Wheels and the helper's shoes run on this surface of a portable ramp, which may slope at up to 14° and be wet.

1. It covers an aluminium deck, flat to x = ±573 from the middle, then curving on a 100 mm radius to fall at 11.5°.
2. Hard borders stand 1.45 mm above the deck along both sides, 319.5 mm apart. Rubber lips close the ends at x = ±675.
3. It must not stand above the borders, where a wheel could catch its edge.
4. A wheel presses with up to 1,226 N, and may turn on the spot.
5. Sun, rain and grit; 2,000 a year.

At 14° a shoe or tyre needs friction of at least tan 14° = 0.25 on the flat deck, wet as well as dry. The taper at the lower end falls 11.5° more, and there it needs tan 25.5° = 0.48. That holds a shoe that bears only its wearer. A 75 kg helper who pushes 100 kg of chair and user needs 175/75 × 0.25 = 0.58 on the flat deck, and about 0.9 on the taper. So the ramp's instructions must tell the helper to step over the lower taper when pushing, and to have a second helper for a heavier chair. Rubbered non-slip cloth gives a rough, soft face for very little mass, and bonds to the deck over its whole area. It must be ordered with a stated friction of at least 0.6 when wet, against both shoe soles and tyres.

It is 0.5 mm thick, so its top lies 0.95 mm below the borders and no edge faces a wheel. The cloth bends in one direction only, so one flat piece follows the deck down both tapers without a seam. It is 318.9 mm wide, which leaves 0.3 mm at each border, and stops about 0.4 mm short of the lips. Laser cutting seals the edges against fraying.

CAD program (OpenSCAD, mm):

```openscad
// Wide tread. The running surface: rubbered non-slip cloth, sunk between the borders and the lips.
//
// x runs from the middle, y from 20 mm outside one border, and z up from 22.87 mm below the top of the flat deck.

$fn = 360;

WIDTH = 695;
FOLD_Y = 12;  // the fold lies off centre, so that the narrow leaf folds inside the wide leaf's curb
WIDE = WIDTH / 2 + FOLD_Y;
PLAY = 0.3;
DECK_T = 0.76;
BOTTOM_T = 0.46;
CORE_T = 20;
TREAD_T = 0.5;
WALL = 1.3;
// glue lines: under each skin, and between each skin and the jaws
BOND = 0.1;
JAW_GLUE = 0.15;
BOTTOM_Z = WALL + JAW_GLUE;
CORE_Z = BOTTOM_Z + BOTTOM_T + BOND;
CORE_TOP = CORE_Z + CORE_T;
DECK_Z = CORE_TOP + BOND;
// the deck curves into each taper, so that the pressed skin doesn't lift off the foam
TAPER = 11.5;
DECK_R = 100;
BORDER = 20;
FIELD = BORDER + PLAY;
CREASE_X = 583;
LIP_X = 675;
DECK_X = LIP_X - 2 * PLAY;

// Height on the taper of what lies at z along the flat deck.
function taper(x, z) = z - (x - CREASE_X) * tan(TAPER);

// The right-hand bend from start to end, and the tip, at a thickness above the deck line.
function deck_points(thickness) =
    let (
        bend_x = CREASE_X - DECK_R * tan(TAPER / 2),
        radius = DECK_R + thickness,
        steps = ceil($fn * TAPER / 360)
    )
    [
        for (i = [0 : steps])
            let (a = TAPER * i / steps)
            [bend_x + radius * sin(a), DECK_Z - DECK_R + radius * cos(a)],
        [DECK_X + thickness * sin(TAPER), taper(DECK_X, DECK_Z) + thickness * cos(TAPER)]
    ];

function mirrored(points) = [for (p = points) [-p[0], p[1]]];

function reversed(points) = [for (i = [len(points) - 1 : -1 : 0]) points[i]];

leaf = WIDE;
low = deck_points(DECK_T);
top = deck_points(DECK_T + TREAD_T);

translate([0, leaf - FIELD, 0])
    rotate([90, 0, 0])
        linear_extrude(height = leaf - 2 * FIELD)
            polygon(concat(
                reversed(mirrored(top)),
                top,
                reversed(low),
                mirrored(low)
            ));
```
